When a robot vacuum cleaner tips back on a door strip, its rear must roll and not scrape. Design the small roller for this.

- It sits in a pocket under the dust bin: 12 mm wide, 10.4 mm long, roof 5.1 mm above the axle.
- Axle: fixed steel pin, 2 mm, 12.2 mm above the floor. The robot's belly there is 10 mm above the floor.
- On level floor it must stay clear of the ground by at least 7 mm.
- Load: about 10 N when the drive wheels hang free.
- Dust, hair, no oil. It must not scratch wooden floors, also when the robot turns.
- 100,000 a year.

The pocket and the belly set the size. At 9 mm across, the roller stands 2.3 mm out of the belly, so it touches before the bin does, and stays 7.7 mm off a level floor. It clears the pocket by 0.7 mm front and rear, 0.6 mm above and 0.5 mm at each end.

Acetal slides on steel without oil and takes up hardly any water when the bin is rinsed. The piece is small enough to be moulded solid, without pockets in which hair would collect.

The tread is crowned by 1.2 mm, so no sharp end edge can dig into wood when the robot turns. The mould parts round the crown. The bore is 2.2 mm at its middle and opens slightly toward both ends, which lets the core pins draw.

The model, in CadQuery:

```python
"""Tail roller."""

import math
import cadquery as cq

DRAFT = 0.6
TAIL_D = 9
TAIL_W = 11


def tan(angle):
    return math.tan(math.radians(angle))


def barrel(d, width, pin, crown):
    """A crowned roller about z."""
    r, half, waist = d / 2, width / 2, pin / 2 + 0.1
    return (
        cq.Workplane("XZ")
        .moveTo(r - crown, -half)
        .threePointArc((r, 0), (r - crown, half))
        .lineTo(waist + half * tan(DRAFT), half)
        .lineTo(waist, 0)
        .lineTo(waist + half * tan(DRAFT), -half)
        .close()
        .revolve(360, (0, 0, 0), (0, 1, 0))
    )


result = barrel(TAIL_D, TAIL_W, 2, 1.2)
```
